- Right-hand upright of a portal that feeds tinplate sheets; it carries half of about 350 kg and locates every roller's right end.
- Datum: the floor point under the lower feed roller. Positions are (toward the press, up), in mm.
- Feed roller housing: 66 pilot, 14 deep, at (0, 1015); four M8 on an 84 circle.
- Lever pin, 30: (92, 1100); its keeper's M8 screws 24 behind, ±16.
- Draw-off bushes, 32: (450, 1029) and (450, 1077).
- Top beam: M10 at (−38 and 122, 1200 and 1300); its top plate rests at 1324.
- Cross ties, M10 pairs 32 apart: upright at (−71, 90) and (−71, 910), level at (100, 1037).
- Side arm, M8: (−118 and −97, 890). Guard, M8: (110, 960) and (−35, 1250).
- A flat guard sheet lies on the outer face.
- Foot's top: 25.4. A table's frame takes up the space beyond 230, below 800.
- Chain pull 700 N. 40 a year.

All the shafts must stay parallel, so one plate holds every bore and nothing has to be lined up between brackets. It is S235, 15.9 mm thick, which takes the housing's 14 mm pilot in full. A laser cuts the outline; the bearing and pivot bores are then milled, and the screw holes drilled in a jig.

The draw-off shafts sit 450 mm behind the feed roller, over the table. A post down to the floor there would stand inside the table's frame. Instead the upright ends 200 mm behind the datum, and an ear 110 mm deep reaches back from it, with its lower edge at 997 mm. The two bush bores keep 16 mm of steel between them.

The tie screws are countersunk from outside, because the guard sheet must lie flat over them. The guard's own holes are tapped. The upper edge ends at 1,324 mm, so the beam's top plate rests on it and the M10 screws do not carry the weight alone.

The model, in OpenSCAD:

```openscad
/*
Right side.

x runs toward the press, y up from the floor; the datum under the lower feed roller is at (1420, 0). The outer face is at +z.
*/

$fn = 96;
eps = 0.01;

function grid(xs, ys) = [for (x = xs, y = ys) [x, y]];

function pair(pitch, middle = 0) = [middle - pitch / 2, middle + pitch / 2];

// Four points on a bolt circle.
function bolt_square(circle, x = 0, y = 0) =
    grid(pair(circle / sqrt(2), x), pair(circle / sqrt(2), y));

T2 = 1.9;
T3 = 3.04;
T16 = 15.88;
T25 = 25.4;
CLEAR = [[3, 3.4], [4, 4.5], [5, 5.5], [6, 6.6], [8, 9], [10, 11], [12, 13.5]];
SUNK_HEAD = 2.24;  // ISO 10642, times the thread
LEAD_IN = 0.5;
PIN_D = 30;
KEEPER_HOLES = [[24, -16], [24, 16]];
SIDE_FRONT = 1290;
SIDE_REAR = 1620;
SIDE_KNEE = 930;
WALL_Y = 1335;
APRON_TOP = 1000;
TIE = [25, 60];
TIE_ZS = [90, 910];
TIE_BOLTS = 32;
TIE_Y = WALL_Y + T2 + TIE[0] / 2;
BEAM_Z = [1160, 1340];
BEAM_Y = [1352, 1572];
KNOB_Z = 1250;
BEAM_MID = (BEAM_Y[0] + BEAM_Y[1]) / 2;
UNDER_BEAM_TOP = BEAM_Z[1] - T16;
BEAM_BOLTS = grid(pair(160, BEAM_MID), pair(100, KNOB_Z));
NIP_Y = 1420;
NIP_Z = 1055;
FEED_D = 80;
PINCH_D = 90;
FEED_Z = NIP_Z - FEED_D / 2;
PINCH_Z = NIP_Z + PINCH_D / 2;
FEED_PILOT = 66;
FEED_BOLTS = 84;
LEVER_PIVOT = 1512;
DRAW_Y = 1870;
DRAW_WHEEL = [50, 40];
DRAW_SQUEEZE = 2;
DRAW_BUSH = [32, 39, 3.5, 20];
DRAW_EAR = [30, 32];
EXIT_BAR = [60, 25];
EXIT_Y = 1520;
CHUTE_Z = NIP_Z - 2;
DRAW_ZS = pair(DRAW_WHEEL[0] - DRAW_SQUEEZE, CHUTE_Z);
EXIT_Z = CHUTE_Z - T3 - EXIT_BAR[1] / 2;
TIE_SCREWS = concat(
    [for (z = TIE_ZS, v = pair(TIE_BOLTS, z)) [TIE_Y, v]],
    [for (y = pair(TIE_BOLTS, EXIT_Y)) [y, EXIT_Z]]
);
GUARD_BOLTS = [[1530, 960], [1385, 1250]];
SIDE_ARM_Z = 890;
SIDE_ARM_BOLTS = [1302, 1323];

top = T16 / 2;
rear = DRAW_Y + DRAW_EAR[0];
low = DRAW_ZS[0] - DRAW_EAR[1];
high = DRAW_ZS[1] + DRAW_EAR[0];


// Through holes in the plate.
module holes(d, points) {
    for (p = points)
        translate([p[0], p[1], -top - eps])
            cylinder(h = T16 + 2 * eps, d = d);
}

// Through holes that fit a pin, bush or pilot, with a lead-in at both ends.
module bores(d, points) {
    r = d / 2;
    for (p = points)
        translate([p[0], p[1], 0])
            rotate_extrude()
                polygon([
                    [0, -top - eps],
                    [r + LEAD_IN + eps, -top - eps],
                    [r, -top + LEAD_IN],
                    [r, top - LEAD_IN],
                    [r + LEAD_IN + eps, top + eps],
                    [0, top + eps]
                ]);
}

// Holes for countersunk screws, with the heads at +z.
module sunk_holes(d, points) {
    depth = (SUNK_HEAD - 1) * d / 2;
    holes(lookup(d, CLEAR), points);
    for (p = points)
        translate([p[0], p[1], top - depth])
            cylinder(h = depth + eps, r1 = d / 2, r2 = SUNK_HEAD * d / 2 + eps);
}

function unit(v) = v / norm(v);

// The points of an arc of radius r that rounds corner b between a and c.
function arc(a, b, c, r) =
    let (
        u = unit(a - b),
        v = unit(c - b),
        half = acos(u * v) / 2,
        centre = b + unit(u + v) * r / sin(half),
        start = b + u * r / tan(half) - centre,
        from = atan2(start[1], start[0]),
        sweep = sign(cross(v, u)) * (180 - 2 * half),
        steps = ceil($fn * abs(sweep) / 360)
    )
    [for (i = [0 : steps]) centre + r * [cos(from + sweep * i / steps), sin(from + sweep * i / steps)]];

// A flat outline; each point is [x, y, corner radius].
module outline(points) {
    n = len(points);
    xy = [for (p = points) [p[0], p[1]]];
    polygon([
        for (i = [0 : n - 1])
            each points[i][2] == 0
                ? [xy[i]]
                : arc(xy[(i + n - 1) % n], xy[i], xy[(i + 1) % n], points[i][2])
    ]);
}


difference() {
    linear_extrude(height = T16, center = true)
        outline([
            [SIDE_FRONT, T25, 0],
            [SIDE_REAR, T25, 0],
            [SIDE_REAR, low, 8],
            [rear, low, DRAW_EAR[0] - 1],
            [rear, high, DRAW_EAR[0] - 1],
            [BEAM_Y[1], high, 8],
            [BEAM_Y[1], UNDER_BEAM_TOP, 0],
            [BEAM_Y[0], UNDER_BEAM_TOP, 0],
            [BEAM_Y[0], BEAM_Z[0] - 10, 0],
            [WALL_Y, APRON_TOP, 0],
            [WALL_Y, SIDE_KNEE, 8],
            [SIDE_FRONT, SIDE_KNEE, 8]
        ]);
    bores(DRAW_BUSH[0], grid([DRAW_Y], DRAW_ZS));
    bores(FEED_PILOT, [[NIP_Y, FEED_Z]]);
    holes(8, bolt_square(FEED_BOLTS, NIP_Y, FEED_Z));
    bores(PIN_D, [[LEVER_PIVOT, PINCH_Z]]);
    holes(8, [for (k = KEEPER_HOLES) [LEVER_PIVOT, PINCH_Z] + k]);
    holes(lookup(10, CLEAR), BEAM_BOLTS);
    sunk_holes(10, TIE_SCREWS);
    holes(lookup(8, CLEAR), grid(SIDE_ARM_BOLTS, [SIDE_ARM_Z]));
    holes(8, GUARD_BOLTS);
}
```
